This part carries a catamaran's port hydrofoil and swings in a trunk through the hull to change its angle. One a year.

From the pivot, in mm: x outboard, y aft, z up along the part. Lean is positive with the foot forward.

- Pivot: 4 h6 pin along x, fixed in this part, between lugs 14.6 apart.
- Trunk: 16 wide. Its end walls stop the part 18.6 either side of its centreline, at leans of -1° and +10°.
- Slide strips 14.3 apart, 124 below the pivot.
- Keel 134 below; stay clear of it at every lean. The part goes in from below.
- Lever: 3.04 thick, 10 wide, level at 8° of lean, fixed by the pivot pin and a 3 mm dowel 13 ahead.
- Foil: NACA 3515 section, more convex side up, 32 chord, 4.8 thick. Its thickest line runs through x 14, y -4.8, z -153, falling outboard at 48°. Two M3 screws cross it 7 inboard and 10 outboard of that point, and it ends 18 inboard of it.
- Loads: 25 N upward at x 154; 7 N·m from the lever. Always wet.

A slim box, an angled foil socket and a smooth fairing have to be one stiff piece. PA12 printing makes that in one go, and only the pin seats need reaming.

The body is 14 x 36 mm. Between 14 and 116 mm below the pivot it's hollow, with walls of 1.8 and 1.5 mm, and 6 mm holes drain it. Roll puts 31 N on a slide strip: 3.6 N·m on 734 mm³, or 5 MPa.

The head is a fork with cheeks of 5.4 mm. Its floor stays 0.4 mm clear of the lever, so the two pins alone locate it. At 7 N·m the dowel takes 7/0.013 = 540 N, which puts 17 MPa on the nylon. The seats are reamed to 3.98 and 2.98 mm for a press fit.

The fairing is lofted from ellipses round the foil, and its top is cut to clear the keel at both ends of the swing. The foil's socket has 0.15 mm of play; screw heads and nuts are sunk.

The part in FreeCAD (millimetres):

```python
"""Port cassette."""

import math
import FreeCAD as App
import Part
from FreeCAD import Vector

PIN_SEAT = 3.98
LEAN, RAKE_RANGE = 8, (-9, 2)
FOIL_SECTION = (32, 0.15, 0.03)
FOIL_FALL = 48
FAIRING_AT = (14, -153)
FAIRING = [(-26, 19, 5), (-15, 28, 11), (0, 31, 13), (13, 27, 11), (24, 19, 5)]  # along the foil, half chord, half thickness
TANG, TANG_HOLES, TANG_HEAD, TANG_NUT = 18, (-7, 10), -7, 4.5
CASSETTE, CASSETTE_HEAD, KEEL_GAP = (14, 36), 7, 136
CASSETTE_ROOM, CASSETTE_WALLS, CASSETTE_DRAIN = (-116, -14), (1.8, 1.5), 6  # a closed box, which bows 0.4 under the foil's lift
LEVER_T = 3.04
LEVER_W = 10
LEVER_PIN_SEAT = 2.98
LEVER_PIN_Y = 13
FORK_RELIEF = 0.4  # under the lever, which the two pins alone locate
M3_CLEAR = 3.2
M3_POCKET = (5.7, 2.7)
X = Vector(1, 0, 0)
Y = Vector(0, 1, 0)


def bore(d, start, way, length):
    return Part.makeCylinder(d / 2, length, start, way)


def lead_in(d, start, way, size=0.4):
    return Part.makeCone(d / 2 + size, d / 2 - size, 2 * size, start, way)


def polar(radius, degrees):
    return radius * math.cos(math.radians(degrees)), radius * math.sin(math.radians(degrees))


def aerofoil(chord, thickness, camber, grow=0.0):
    """NACA four-digit points (thickness, chordwise) with a blunt trailing edge; the origin lies at the thickest place."""
    stations = [(1 - math.cos(math.pi * k / 14)) / 2 for k in range(15)]
    half = lambda u: 5 * thickness * chord * (0.2969 * u ** 0.5 - 0.126 * u - 0.3516 * u ** 2 + 0.2843 * u ** 3 - 0.1015 * u ** 4) + 0.35 * u ** 2 + grow * min(1, 8 * u ** 0.5)
    point = lambda u, s: (4 * camber * chord * (u * (1 - u) - 0.21) + s * half(u), (u - 0.3) * chord + grow * (2 * u - 1))
    return [point(u, 1) for u in stations[::-1]] + [point(u, -1) for u in stations[1:]]


def aerofoil_face(section, along, grow=0.0):
    points = [on_foil(along, up, aft - FOIL_NOSE) for up, aft in aerofoil(*section, grow)]
    skin = Part.BSplineCurve()
    skin.interpolate(points)
    return Part.Face(Part.Wire([skin.toShape(), Part.makeLine(points[-1], points[0])]))


FOIL_WAY, FOIL_UP = Vector(polar(1, -FOIL_FALL)[0], 0, polar(1, -FOIL_FALL)[1]), Vector(polar(1, 90 - FOIL_FALL)[0], 0, polar(1, 90 - FOIL_FALL)[1])
FOIL_NOSE = 0.15 * FOIL_SECTION[0]  # the thickest place lies this far ahead of the fairing's middle


def on_foil(along, up=0.0, aft=-FOIL_NOSE):
    return Vector(FAIRING_AT[0], aft, FAIRING_AT[1]) + FOIL_WAY * along + FOIL_UP * up


def make_port_cassette():
    thick, chord = CASSETTE
    dowel = Vector(0, *polar(LEVER_PIN_Y, 180 + LEAN))

    sections = []
    for along, half_chord, half_thick in FAIRING:
        ellipse = Part.Ellipse(on_foil(along, 0, half_chord), on_foil(along, -half_thick, 0), on_foil(along, 0, 0))
        sections.append(Part.Wire([ellipse.toShape()]))
    cassette = Part.makeLoft(sections, True, False, False, 8)
    for rake in RAKE_RANGE:  # clear of the keel at both ends of the range
        keel = Part.makeBox(100, 200, 2 * KEEL_GAP, Vector(-50, -100, -KEEL_GAP))
        cassette = cassette.cut(keel.rotated(Vector(0, 0, 0), X, LEAN + rake))

    height = KEEL_GAP + CASSETTE_HEAD + 7
    case = Part.makeBox(thick, chord, height, Vector(-thick / 2, -chord / 2, CASSETTE_HEAD - height))
    case = case.makeFillet(5, [e for e in case.Edges if e.BoundBox.XLength > thick / 2])
    cassette = cassette.fuse(case).removeSplitter()

    cuts = []
    for side in (-1, 1):  # lead-in for the slide strips and the lugs
        corners = [(thick / 2 - 0.8, CASSETTE_HEAD), (thick / 2, CASSETTE_HEAD - 1.6), (thick / 2, CASSETTE_HEAD)]
        points = [Vector(side * x, -chord, z) for x, z in corners]
        cuts.append(Part.Face(Part.makePolygon(points + points[:1])).extrude(Y * (2 * chord)))

    width, depth = thick - 2 * CASSETTE_WALLS[0], chord - 2 * CASSETTE_WALLS[1]
    room = Part.makeBox(width, depth, CASSETTE_ROOM[1] - CASSETTE_ROOM[0], Vector(-width / 2, -depth / 2, CASSETTE_ROOM[0]))
    cuts.append(room.makeFillet(2, [e for e in room.Edges if e.BoundBox.ZLength > 1]))
    for z in (CASSETTE_ROOM[0] + CASSETTE_DRAIN / 2 + 0.5, CASSETTE_ROOM[1] - CASSETTE_DRAIN):
        cuts.append(bore(CASSETTE_DRAIN, Vector(0, -chord / 2, z), Y, chord))

    cuts.append(aerofoil_face(FOIL_SECTION, -TANG, 0.15).extrude(FOIL_WAY * 50))
    for along in TANG_HOLES:
        cuts.append(bore(M3_CLEAR, on_foil(along, -20), FOIL_UP, 40))
        cuts.append(bore(6.2, on_foil(along, TANG_HEAD), FOIL_UP * -1, 15))
        corners = [polar(M3_POCKET[0] / math.sqrt(3), 60 * k) for k in range(6)]
        points = [on_foil(along + b, TANG_NUT, a - FOIL_NOSE) for a, b in corners]
        cuts.append(Part.Face(Part.makePolygon(points + points[:1])).extrude(FOIL_UP * 15))

    slot = Part.makeBox(LEVER_T + 0.2, 60, 30, Vector(-(LEVER_T + 0.2) / 2, -30, -LEVER_W / 2 - FORK_RELIEF))
    cuts.append(slot.rotated(Vector(0, 0, 0), X, LEAN))
    cuts.append(bore(PIN_SEAT, X * (-thick / 2), X, thick))
    cuts.append(lead_in(PIN_SEAT, X * (thick / 2), X * -1))
    cuts.append(bore(LEVER_PIN_SEAT, dowel - X * (thick / 2), X, thick))
    cuts.append(lead_in(LEVER_PIN_SEAT, dowel + X * (thick / 2), X * -1))

    for tool in cuts:
        cassette = cassette.cut(tool)
    return cassette.removeSplitter()


result = make_port_cassette()
Part.show(result)
```
